- Joins the end of an aluminium rail to a flat metal bench plate. Datum: the foot's middle, x along the rail.
- Rail: 45 mm wide, with a groove 16 mm wide and 2 mm deep along the middle of its underside; the foot must align to it.
- Loose nuts in the rail: M5 threads at x ±20, y ±15, from 2 to 7 mm above the rail's underside. Their slots end at 8 mm.
- The bench is drilled to suit the foot, for M5 cap screws driven from above beside the rail.
- A motor next to it hangs 1.5 mm below the rail and must clear the bench.
- A second rail runs parallel, 100 mm away, with the same mounting.
- Load: about 180 N down or 75 N up. All four feet must be of equal height.
- 600 a year.

Height comes first: a sunk M5 head needs 5.3 mm and the floor under it 2.7 mm, which makes 8 mm. The motor then clears the bench by 6.5 mm. The feet are milled from flat aluminium bar and faced on both sides, so that all have one thickness.

Four M5 x 10 screws go up into the nuts. They end 7.3 mm above the foot, through the whole thread and short of the slot's end. Four bench screws go down at x ±25, y ±28.5, where their 8.5 mm heads pass the rail by 1.75 mm. That sets the size at 66 x 70 mm, which leaves 30 mm to the foot of the next rail.

A tenon, 15.92 mm wide and 1.7 mm high, runs in the rail's groove. It has 0.08 mm of play and is pushed against one flank. A pocket below, 24 x 56 mm and 4.5 mm deep, saves 16 g and lets the foot bear on its rim.

The part in CadQuery (millimetres):

```python
"""Foot."""

import cadquery as cq

CLEAR = {3: 3.4, 4: 4.5, 5: 5.5}
EDGE = 0.5
LEAD_IN = 0.3
SLOT_Y = 15
TRACK_W = 16
FOOT_L, FOOT_W, FOOT_T, FOOT_R = 66, 70, 8, 5
TENON_H, TENON_R, TENON_PLAY, TENON_BACK = 1.7, 3, 0.08, 3  # a tenon is pushed against one flank as its screws are tightened
FOOT_TENON_L = FOOT_L - 2 * TENON_BACK
BENCH_HOLES = [(i * 25, j * 28.5) for j in (-1, 1) for i in (j, -j)]
WELL_D, WELL_FLOOR = 9.5, 2.7  # counterbores for M5
NUT_PITCH = 40
NUT_HOLES = [(i * NUT_PITCH / 2, j * SLOT_Y) for j in (-1, 1) for i in (j, -j)]
PLATE_SKIN = 3.5
FOOT_POCKET, RELIEF_R = (24, 56), 6.5


def oblong(length, width, height, radius, z=0):
    """A block standing on that height, its upright edges rounded."""
    return (
        cq.Workplane("XY", origin=(0, 0, z))
        .box(length, width, height, centered=(True, True, False))
        .edges("|Z")
        .fillet(radius)
    )


def tenon(groove, length, z):
    """A tenon for a groove of that width: it stands on the plane at z, along x."""
    return oblong(length, groove - TENON_PLAY, TENON_H, TENON_R, z).faces(">Z").edges().chamfer(LEAD_IN)


piece = (
    oblong(FOOT_L, FOOT_W, FOOT_T, FOOT_R)
    .faces("|Z")
    .edges()
    .chamfer(EDGE)
)
for side, points in ((">Z", BENCH_HOLES), ("<Z", NUT_HOLES)):
    piece = (
        piece.faces(side)
        .workplane(origin=(0, 0, 0))
        .pushPoints(points)
        .cboreHole(CLEAR[5], WELL_D, FOOT_T - WELL_FLOOR)
    )
piece = piece.cut(oblong(*FOOT_POCKET, FOOT_T - PLATE_SKIN, RELIEF_R))
piece = piece.union(tenon(TRACK_W, FOOT_TENON_L, FOOT_T))

result = piece
```
